This piece joins a handheld vacuum gauge to a KF16 port under ISO 2861: outside diameter 30 mm, rim 3 mm thick, back sloping at 15°, centring recess 17.2 mm across and 2.5 mm deep. Measured from the sealing face, a 316L tube enters it with a 9.96 mm spigot from 2.5 to 8.5 mm, and continues beyond as a 12.5 mm body. The joint must leak less than 1e-8 mbar l/s of helium and trap no gas on the vacuum side. A 50 N sideways pull acts 109 mm from the sealing face. The gauge works indoors at 5 to 40 °C on dry gas; 2,000 flanges are needed a year.

The standard fixes the rim, recess and sloping back, so my choices lie in the joint to the tube. A rubber seal there would let helium through, so I weld, and I take 316L to match the tube. The part is round throughout and is turned from bar.

The bore is 10 mm, which gives the spigot 0.04 mm of play. It opens into the floor of the recess, so a laser can reach the seam from the vacuum side and the fit behind it stays outside the vacuum. With a weld 1 mm deep, the pull gives 50 × 106 / (π × 5² × 1) = 68 MPa in shear, which annealed 316L bears.

Behind the cone, a neck of 12.5 mm runs on to 8.5 mm and meets the tube's body flush, with a wall of 1.25 mm round the spigot. A 0.4 mm radius eases the corner between cone and neck. The edges at the sealing face have 0.2 mm chamfers, which remove burrs that could mark the seal.

CAD program (build123d, mm):

```python
"""Flange."""

from math import radians, tan
from build123d import *

KF_D, KF_RIM, KF_TAPER = 30, 3, 15
KF_RECESS_D, KF_RECESS = 17.2, 2.5
FLANGE_L = 8.5
NECK_R = 0.4
STEM_D = 12.5
SPIGOT_D = 10
EDGE = 0.2
CONE_TOP = KF_RIM + (KF_D - STEM_D) / 2 * tan(radians(KF_TAPER))

with BuildPart() as flange:
    with BuildSketch(Plane.XZ) as section:
        Polygon((SPIGOT_D / 2, KF_RECESS), (KF_RECESS_D / 2, KF_RECESS), (KF_RECESS_D / 2, 0), (KF_D / 2, 0), (KF_D / 2, KF_RIM),
                (STEM_D / 2, CONE_TOP), (STEM_D / 2, FLANGE_L), (SPIGOT_D / 2, FLANGE_L), align=None)
        fillet(section.vertices().group_by(Axis.Y)[-2], NECK_R)
        chamfer(section.vertices().group_by(Axis.Y)[0], EDGE)
        chamfer(section.vertices().group_by(Axis.Y)[-1].sort_by(Axis.X)[-1], EDGE / 2)
    revolve(axis=Axis.Z)

result = flange.part
```
